Needed: the cloth link under one bellows of an exercise glove, between two collars on the back of a finger or thumb.

- Each collar is held by two 3.4 mm studs, 8 mm apart across the digit. They stand on a backing plate on the skin side, pass up through the cloth and are bonded into the collar. The pairs are 23.7 mm apart along the cloth at rest, with the far one turned down 24°.
- The neighbouring links' cloth hangs on the same studs, on top of this one, and is sewn to it.
- A cloth loop round the finger, 21 mm across outside (26 mm on the thumb), hangs at one end.
- The bellows pulls the pairs apart with up to 25 N.
- The wearer's joint lies about 12.6 mm below the cloth, in the thumb 14 mm. From rest it closes by up to 28° and opens by 24°.
- It is worn with sweat, for two 20-minute sessions a day.
- 80,000 a year.

Closing by 28° about a joint 12.6 mm below lengthens the link by 6.2 mm, a quarter of the distance between its studs. Opening leaves about 5 mm of slack. The link therefore has to be stretch cloth: 1 mm power-stretch laminate, which bears twice its length.

The shape is a plain strip, 21 mm wide to match the finger's loop, with a pair of 3.5 mm holes near each end. The cloth runs 5 mm past each pair. That gives the neighbours a lap to be sewn to, while the studs take the 25 N. Both ends are alike and the sides are straight, so it fits either way round and serves thumb and fingers.

It is cut flat on a steel-rule die, holes included, with 1 mm corner radii. It takes its curve when it is hung on the collars.

The part in FreeCAD (millimetres):

```python
"""Joint panel."""

import math
import FreeCAD as App
import Part
from FreeCAD import Vector

PLY = 1  # power-stretch laminate of the digits: it bears twice its length, and a strip of 21 grows by a third at 18 N
SHORT_L, SHORT_ANGLE = 20, 24
COLLAR_L = 9
AXIS_H = 11.5  # from the cloth to the axis of the bellows
STUD_D = 3.5
STUD_PITCH = 8
FINGER_STALL_W = 21
LAP = 5  # panels overlap this far to each side of a collar's studs
CORNER_R = 1
CREASE_R = 15  # of the cloth at a joint

# The panel passes under its neighbours, one ply deeper than they lie
depth = AXIS_H + 2 * PLY
radius = SHORT_L / math.radians(SHORT_ANGLE)
half_angle = math.radians(SHORT_ANGLE / 2)

# Where the far collar lies
seat = App.Placement(Vector(0, COLLAR_L / 2, depth - radius), App.Rotation(Vector(1, 0, 0), -SHORT_ANGLE))
seat = seat * App.Placement(Vector(0, COLLAR_L / 2, radius - depth), App.Rotation())

# Flat cloth between each pair of studs and the fold
flat = COLLAR_L / 2 + (radius - depth - CREASE_R) * math.tan(half_angle)
side = FINGER_STALL_W / 2


def near(y, z):
    return Vector(-side, y, z)


def far(y, z):
    return seat.multVec(Vector(-side, y, z))


def fold_middle(r):
    return Vector(-side, flat + r * math.sin(half_angle), r * math.cos(half_angle) - CREASE_R)


# Side view of the folded cloth
profile = Part.Wire([
    Part.LineSegment(near(-LAP, 0), near(flat, 0)).toShape(),
    Part.Arc(near(flat, 0), fold_middle(CREASE_R), far(-flat, 0)).toShape(),
    Part.LineSegment(far(-flat, 0), far(LAP, 0)).toShape(),
    Part.LineSegment(far(LAP, 0), far(LAP, PLY)).toShape(),
    Part.LineSegment(far(LAP, PLY), far(-flat, PLY)).toShape(),
    Part.Arc(far(-flat, PLY), fold_middle(CREASE_R + PLY), near(flat, PLY)).toShape(),
    Part.LineSegment(near(flat, PLY), near(-LAP, PLY)).toShape(),
    Part.LineSegment(near(-LAP, PLY), near(-LAP, 0)).toShape(),
])
panel = Part.Face(profile).extrude(Vector(FINGER_STALL_W, 0, 0))

# The four corners: the only edges as long as the cloth is thick
corners = [e for e in panel.Edges if abs(e.Length - PLY) < 1e-5]
panel = panel.makeFillet(CORNER_R, corners)

# A pair of stud holes under each collar
holes = []
for x in (-STUD_PITCH / 2, STUD_PITCH / 2):
    hole = Part.makeCylinder(STUD_D / 2, 3 * PLY, Vector(x, 0, -PLY))
    holes += [hole, hole.transformed(seat.toMatrix())]

result = panel.cut(holes)
Part.show(result)
```
